3,000 a year of this one: the moving half of a servo joint in a desk robot's hips, ankles and elbows.

Datum: the servo's axis, midway between its two discs. The discs are 20 mm across, with outer faces at ±25.3 mm, each with four M2 threads on a 14 mm circle (one pair in line with the link) and a centre screw with a 7 mm flange. Only one disc drives; the other runs free and floats 0.4 mm each way along the axis.

The link continues from a flat face 22 mm from the axis, where another piece is held by four M2 screws on a 9.9 mm square. At the ankle that piece is set over by 9.9 mm along this axis.

The servo case between the discs is 20 mm wide and ends 10 mm behind the axis; the joint turns round that end. Plugs stand 3.5 mm out of the case's sides, from 1 to 11 mm ahead of the axis. At the ankle a plate lies 11.8 mm below the axis. Load: 0.63 N m in use, 1.47 N m at stall. Dry rooms.

Two discs and a back face make a U. I choose 1.2 mm 5052-H32, laser-cut and bent, since the cheeks only need holes and a round end.

The cheeks are 50.6 mm apart inside, with an 11 mm end radius that clears the ankle's plate by 0.8 mm. With the free disc pushed home, they slide over both discs with 0.4 mm to spare. An 8 mm hole clears each centre screw's flange. The disc screws, in 2.2 mm holes, locate the bracket within 0.1 mm, so no dowels are needed. The web has eight holes at 9.9 mm pitch, four along and two across. Its neighbour can sit centrally or one row over, and one shape serves hips, ankles and elbows.

A lip along each side of the web stiffens it. The lips' nearest corner is 19.9 mm from the axis; the case's rounded corner sweeps 13.5 and the plugs' corners 17.4, so the lips clear by 2.5 mm. They stop 0.5 mm short of each cheek and are bent first.

One driving disc means that the web is twisted. It is narrowest, 17.2 mm, where it bends into the cheek. As a free strip it sees 630 x 1.2 / 9.9 = 76 MPa there in use. Stall gives 178 MPa, above the shear yield of about 110, so that needs a test.

The model, in CadQuery:

```python
"""U bracket."""

import math
import cadquery as cq

T = 1.2
BEND_R = 1.2
SETBACK = T + BEND_R
M2_CLEAR = 2.2
CENTRE_HOLE = 8
CORNER_R = 1
DISC_FACE = 25.3
DISC_CIRCLE = 14
GRID = DISC_CIRCLE / 2 * math.sin(math.radians(45))  # the same circle, turned by 45 degrees
LINK_W = 22
U_BACK, U_LIP = 22, 4.7
LIP_GAP = 0.5


def bent_web(plane, half, length):
    """The web with a bend along each of two opposite edges, half away from the middle, as a section on the plane."""
    x = U_BACK - SETBACK  # where the bends end
    outer, inner = SETBACK * math.sqrt(0.5), BEND_R * math.sqrt(0.5)
    return (
        cq.Workplane(plane)
        .moveTo(U_BACK, -half)
        .lineTo(U_BACK, half)
        .threePointArc((x + outer, half + outer), (x, half + SETBACK))
        .lineTo(x, half + BEND_R)
        .threePointArc((x + inner, half + inner), (U_BACK - T, half))
        .lineTo(U_BACK - T, -half)
        .threePointArc((x + inner, -half - inner), (x, -half - BEND_R))
        .lineTo(x, -half - SETBACK)
        .threePointArc((x + outer, -half - outer), (U_BACK, -half))
        .close()
        .extrude(length / 2, both=True)
    )


length, half = DISC_FACE - BEND_R, LINK_W / 2 - SETBACK

# The web, with the cheeks' bends and the lips' bends
web = (
    bent_web("XZ", length, 2 * half)
    .union(bent_web("XY", half, 2 * length))
    .copyWorkplane(cq.Workplane("YZ", origin=(U_BACK - T, 0, 0)))
    .circle(CENTRE_HOLE / 2)
    .rarray(2 * GRID, 2 * GRID, 2, 4)
    .circle(M2_CLEAR / 2)
    .cutBlind(T)
)

# A lip on each side, with its two free corners rounded
lips = (
    cq.Workplane("XY")
    .box(U_LIP - SETBACK, T, 2 * (DISC_FACE - LIP_GAP), centered=(False, False, True))
    .edges("|Y and <X")
    .fillet(CORNER_R)
    .translate((U_BACK - U_LIP, LINK_W / 2 - T, 0))
)
lips = lips.union(lips.mirror("XZ"))

# The cheeks
cheek = (
    cq.Workplane("XY", origin=(0, 0, DISC_FACE))
    .circle(LINK_W / 2)
    .extrude(T)
    .union(
        cq.Workplane("XY", origin=(0, 0, DISC_FACE))
        .box(U_BACK - SETBACK, LINK_W, T, centered=(False, True, False))
    )
    .faces(">Z")
    .workplane(origin=(0, 0, 0))
    .circle(CENTRE_HOLE / 2)
    .polarArray(DISC_CIRCLE / 2, 0, 360, 4)
    .circle(M2_CLEAR / 2)
    .cutThruAll()
)

result = web.union(lips).union(cheek).union(cheek.mirror("XY"))
```
